- Stern piece of a flooding swimmer. It holds the rod that carries the tail, and supplies the stern's lift: about 0.8 cm³ of sealed air.
- Datum: centre of its front face, X rearward.
- It sits in an acrylic tube, in a seat 20 mm across and 5.2 mm deep with a flat 9.6 mm from the axis, toward +Y.
- The rod enters from behind on the axis. It is 2.5 mm across up to a step that must stop at X 1. Ahead of that it is 2.15 mm with a flat 0.6 mm from the axis, toward +Z, and passes on through the front.
- A separate lid, 0.8 mm thick, closes the air space from the front.
- An M2 × 6 trim screw goes in from behind, near the +Y edge.
- Load: 1 N across the tail hinge, 20.7 mm behind the rear face.
- Fresh water, 1 m deep. Ten needed yearly.

Lift and rod share 5.2 mm of length, so the piece is a cup with a hub. I mill it from acrylic, which cements to its lid, and anneal it so that the solvent doesn't craze it.

A 1 mm rim and a 0.7 mm floor leave an air space 3.7 mm deep under the lid, about 0.81 cm³. The lid drops into a rebate with 0.4 mm ledges, and both seams open to the front, where cement can be run in.

The hub is 4.8 mm across, narrowed to 4 mm where it goes through the lid, so the rod never touches the lid. Its 2.55 mm seat is 4.2 mm long, with a 0.3 mm countersink at its mouth, so the rod bears on 3.9 mm. A 1 N knock gives about 6 × 22.95 / (2.5 × 3.9²) = 3.6 MPa there. The last millimetre of the bore has a flat, which stops the rod's step and clocks it.

The trim screw has its own 4.4 mm boss, 7.6 mm off the axis and beside the lid. The thin floor round the hub should be proved with a 1 N sideways pull at the tail hinge.

CAD program (FreeCAD, mm):

```python
"""Rod support. Carries the rod, and is the stern's float: a cup with a rebate for its lid. The hub passes through the lid
and the trim screw's boss lies beside it, so neither rod nor screw touches the lid or its seams."""

import math

import FreeCAD as App
import Part
from FreeCAD import Vector

GLUE = 0.05  # play across a small glued seat
LEAD_IN = 0.3
SMALL_LEAD_IN = 0.15
SEAT_PLAY = 0.1  # across a large glued seat
KEY_FLAT = 0.4  # depth of the flat toward +Y, which clocks the piece in its seat
TRIM_D = 2  # M2
AFT_TRIM_Y = 7.6
SEAT_D = 20  # the tube's seat for this piece
SUPPORT_T = 5.2
LID_T = 0.8
CHAMBER_WALL = 1  # round the sealed air
CHAMBER_FLOOR = 0.7
CHAMBER_CORNER_R = 1.1
LEDGE = 0.4  # under the lid on rim, hub and boss; with the rebate's wall it makes the seam
HUB_D = 4.8
TRIM_BOSS_D = 4.4
ROD_KEY_L = 1  # the front of the hub's bore has a flat, which stops and clocks the rod
ROD_KEY_D = 2.7
ROD_KEY_R = 0.5  # its corners
ROD_SEAT_L = SUPPORT_T - ROD_KEY_L
ROD_D = 2.5
ROD_FLAT = 0.6  # from its axis; clocks the rod in the hub

X = Vector(1, 0, 0)
Z = Vector(0, 0, 1)


def corner(center, a, b, r):
    """Start, middle and end of a rounded corner that turns from direction a to direction b."""
    a, b = Vector(a).normalize(), Vector(b).normalize()
    return [center + Vector(d).normalize() * r for d in (a, a + b, b)]


def keyed(d, play=0):
    """The outline of a seat with its flat toward +Y, or of what fits it with that play."""
    r = (d - play) / 2
    y = r - KEY_FLAT
    z = math.sqrt(r**2 - y**2)
    top, bottom = Vector(0, y, z), Vector(0, y, -z)
    arc = Part.Arc(top, Vector(0, -r, 0), bottom).toShape()
    flat = Part.LineSegment(bottom, top).toShape()
    return Part.Face(Part.Wire([arc, flat]))


def chamber_outline(wider=0):
    """The air chamber between rim, hub and the trim screw's boss; wider on all sides, the lid or its rebate."""
    rim_r = (SEAT_D - SEAT_PLAY) / 2 - CHAMBER_WALL + wider
    boss_r = TRIM_BOSS_D / 2 - wider
    corner_r = CHAMBER_CORNER_R + wider
    boss = Vector(0, AFT_TRIM_Y, 0)

    # the corners touch the rim from inside and the boss from outside
    from_axis = rim_r - corner_r
    from_boss = boss_r + corner_r
    y = (from_axis**2 + AFT_TRIM_Y**2 - from_boss**2) / (2 * AFT_TRIM_Y)
    center = Vector(0, y, math.sqrt(from_axis**2 - y**2))
    top = corner(center, center, boss - center, corner_r)
    bottom = [Vector(0, p.y, -p.z) for p in top]

    outline = Part.Wire([
        Part.Arc(top[0], Vector(0, -rim_r, 0), bottom[0]).toShape(),
        Part.Arc(*bottom).toShape(),
        Part.Arc(bottom[2], Vector(0, AFT_TRIM_Y - boss_r, 0), top[2]).toShape(),
        Part.Arc(*reversed(top)).toShape(),
    ])
    hub = Part.Wire([Part.Circle(Vector(0, 0, 0), X, HUB_D / 2 - wider).toShape()])
    return Part.Face(outline).cut(Part.Face(hub)).Faces[0]


def rod_key():
    """The front of the hub's bore, with its flat toward +Z."""
    r = ROD_KEY_D / 2
    z = ROD_FLAT + SEAT_PLAY / 2 - ROD_KEY_R
    center = Vector(0, math.sqrt((r - ROD_KEY_R)**2 - z**2), z)
    right = corner(center, center, Z, ROD_KEY_R)
    left = [Vector(0, -p.y, p.z) for p in right]
    return Part.Face(Part.Wire([
        Part.Arc(right[0], Vector(0, 0, -r), left[0]).toShape(),
        Part.Arc(*left).toShape(),
        Part.LineSegment(left[2], right[2]).toShape(),
        Part.Arc(*reversed(right)).toShape(),
    ]))


seat = (ROD_D + GLUE) / 2
support = keyed(SEAT_D, SEAT_PLAY).extrude(X * SUPPORT_T)
support = support.cut(chamber_outline(LEDGE).extrude(X * LID_T))

# hub and rebate at the open side, without the outer edge
outer_r = (SEAT_D - SEAT_PLAY) / 2
lead_in = [
    e for e in support.Edges
    if abs(e.CenterOfMass.x) < 1e-4 and isinstance(e.Curve, Part.Circle) and e.Curve.Radius < outer_r - 0.1
]
support = support.makeChamfer(SMALL_LEAD_IN, lead_in)

support = support.cut(chamber_outline().extrude(X * (SUPPORT_T - CHAMBER_FLOOR)))
support = support.cut(Part.makeCylinder(seat, ROD_SEAT_L, Vector(ROD_KEY_L, 0, 0), X))
support = support.cut(Part.makeCone(seat + LEAD_IN, seat, LEAD_IN, Vector(SUPPORT_T, 0, 0), -X))
support = support.cut(Part.makeCylinder(TRIM_D / 2, SUPPORT_T + 2, Vector(-1, AFT_TRIM_Y, 0), X))
support = support.cut(rod_key().extrude(X * ROD_KEY_L))

result = support
Part.show(result)
```
